This is the bottom plate of a floor-standing vending machine; 200 are needed a year. Datum: x = 0 at mid-width, y = 0 at the cabinet's front face, z = 0 at the floor.

- Four castors at x ±325, y 135 and 645, each on four M6 bolts in a 48 mm square. One may carry 130 kg.
- Two lengthwise beams, 25 mm wide, lie on top at x ±325.
- A 30 kg condensing unit stands on four M8 bolts, 390 × 400 mm, centred at x −70, y 480.
- The side sheets lap under the plate from x ±365 outwards, with their top face at z 78.2. Their corner bends start at x ±395.
- Front and rear sheets join it, with inner faces at y 1.5 and 778.5.
- Air for a 254 mm fan enters from below through two filter mats, centred at x ±146, y 125. Each mat is 286 × 224 mm and lies on the plate under a frame with two openings of 121 × 180 mm, 10 mm apart, held by M3 thumb screws on 222 × 204 mm.

The plate joins castors, machinery and four cabinet sheets, so it is one piece of 3 mm S235, laser-cut and folded, which welds well.

At 3 mm the M3 filter screws get six threads in the plate itself, without nuts. The castor bolts sit on both sides of the beams, so the beams carry the castors' bending and the plate only spreads that load. The condensing unit stands between the beams, and there the plate itself bends. Taken as a strip 400 mm wide that rests on the beams alone, 650 mm apart, it sees 23 N m on 600 mm³, or 38 MPa, against 235 MPa for S235. It sags about 5 mm, and less with the folded edges' help.

Front and rear edges are folded up 28 mm. That stiffens the plate across and gives the front and rear sheets a face to be welded to. The sides stay flat and end at x ±393, which laps the side sheets by 28 mm and stops 2 mm short of their bends.

Each mat lies over four slots of 55.5 × 180 mm. Together the eight slots open about 79 500 mm², against 50 700 mm² for the fan's circle. The 10 mm bars between them support the mats. Castor holes are 6.6 mm and condensing unit holes 9 mm, for clearance.

The model, in build123d:

```python
"""Base."""

import math
from functools import cache
from build123d import *

HALF = 440
DEPTH = 780
BOTTOM = 77
CORNER = 45
SKIN, PANEL, PLATE = 1.2, 1.5, 3
BASE_Z = BOTTOM + SKIN
CASTOR_X = 325
CASTOR_Y = (135, 645)
CASTOR_BOLTS = 48
AIR_INLET, AIR_INLET_X, AIR_INLET_Y = (262, 180), (-146, 146), 125  # in the base
COOLER_AT = (-70, 480)
COOLER_HX = 390  # between the mounting holes across the air
COOLER_HY = 400  # between the mounting holes along the air
RIGHT = (1, 0, 0)
BACK = (0, 1, 0)


def beside(x):
    """Sketch plane (y, z) at x; it extrudes to the right."""
    return Plane((x, 0, 0), x_dir=BACK, z_dir=RIGHT)


def level(z):
    return Plane.XY.offset(z)


def corners(w, h, about=(0, 0)):
    return [(about[0] + x * w / 2, about[1] + y * h / 2) for x, y in ((-1, -1), (1, -1), (1, 1), (-1, 1))]


def blended(points, radii, closed):
    """Edges along the points, each corner rounded by its radius or by what its sides leave room for."""
    n, ends = len(points), []
    turn = [0 if not closed and k in (0, n - 1) else math.radians((points[k] - points[k - 1]).get_angle(points[(k + 1) % n] - points[k])) for k in range(n)]
    want = [r * math.tan(t / 2) for r, t in zip(radii, turn)]
    for k, p in enumerate(points):
        back, on = points[k - 1] - p, points[(k + 1) % n] - p
        if want[k] < 1e-6:
            ends.append((p, None, p))
            continue
        run = min(want[k], *(side.length * max(want[k] / (want[k] + other), 0) for side, other in ((back, want[k - 1]), (on, want[(k + 1) % n]))))
        crown = (back.normalized() + on.normalized()).normalized() * (run * math.tan(turn[k] / 4))
        ends.append((p + back.normalized() * run, p + crown, p + on.normalized() * run))
    edges = []
    for k, (start, crown, end) in enumerate(ends):
        if crown is not None:
            edges.append(Edge.make_three_point_arc(start, crown, end))
        if (closed or k < n - 1) and (ends[(k + 1) % n][0] - end).length > 1e-6:
            edges.append(Edge.make_line(end, ends[(k + 1) % n][0]))
    return edges


def outline(points, r=0):
    """A flat shape through (u, v) or (u, v, corner radius)."""
    if sum(a[0] * b[1] - a[1] * b[0] for a, b in zip(points, [*points[1:], points[0]])) < 0:
        points = points[::-1]
    return Face(Wire(blended([Vector(p[0], p[1]) for p in points], [p[2] if len(p) > 2 else r for p in points], True)))


def oblong(w, h, r=0, about=(0, 0)):
    return outline(corners(w, h, about), r)


def disc(d, about=(0, 0)):
    return Face(Wire.make_circle(d / 2, Plane((*about, 0))))


def strip(points, t, r=None):
    """The section of a bent sheet: the points lie on one face, the metal to their left; a third number is a bend's inside radius."""
    line, near, far = [Vector(p[0], p[1]) for p in points], [], []
    ways = [(b - a).normalized() for a, b in zip(line, line[1:])]
    for k, p in enumerate(line):
        a, b = ways[max(k - 1, 0)], ways[min(k, len(ways) - 1)]
        q = p + Vector(-a.Y - b.Y, a.X + b.X) * (t / (1 + a.dot(b)))
        inner, left = points[k][2] if len(points[k]) > 2 else r or t, a.cross(b).Z > 0
        bent = 0 < k < len(ways)
        near.append((p.X, p.Y, bent * (inner + t * left)))
        far.append((q.X, q.Y, bent * (inner + t * (not left))))
    return outline(near + far[::-1])


def pad(plane, shapes, height):
    """Extrudes the shapes from the plane, along its normal."""
    extrude([plane * s for s in (shapes if isinstance(shapes, list) else [shapes])], amount=height, dir=plane.z_dir)


def pocket(plane, shapes, depth):
    extrude([plane * s for s in (shapes if isinstance(shapes, list) else [shapes])], amount=depth, dir=plane.z_dir, mode=Mode.SUBTRACT)


def pierce(plane, shapes, reach=8):
    """Cuts the shapes through all that lies within reach of the plane."""
    pocket(plane.offset(-reach), shapes, 2 * reach)


def drill(plane, d, points, reach=8):
    pierce(plane, [disc(d, p) for p in points], reach)


CASTORS = [(x, y) for x in (-CASTOR_X, CASTOR_X) for y in CASTOR_Y]
CASTOR_HOLES = [p for c in CASTORS for p in corners(CASTOR_BOLTS, CASTOR_BOLTS, c)]
COOLER_HOLES = corners(COOLER_HX, COOLER_HY, COOLER_AT)
AIR_INLETS = [(x, AIR_INLET_Y) for x in AIR_INLET_X]
FILTER_HOLES = corners(AIR_INLET[0] - 40, AIR_INLET[1] + 24)
FILTER_SCREWS = [(x + u, y + v) for x, y in AIR_INLETS for u, v in FILTER_HOLES]


@cache
def make_base():
    with BuildPart() as base:
        half = HALF - CORNER - 2
        pad(beside(-half), strip([(PANEL, BASE_Z + 28), (PANEL, BASE_Z), (DEPTH - PANEL, BASE_Z), (DEPTH - PANEL, BASE_Z + 28)], PLATE), 2 * half)
        drill(level(BASE_Z), 6.6, CASTOR_HOLES)
        drill(level(BASE_Z), 9, COOLER_HOLES)
        drill(level(BASE_Z), 3, FILTER_SCREWS)  # M3
        w, h = AIR_INLET
        pierce(level(BASE_Z), [oblong(w / 4 - 10, h, 8, (x + w / 4 * (k - 1.5), y)) for x, y in AIR_INLETS for k in range(4)])  # condenser air
    return base.part


result = make_base()
```
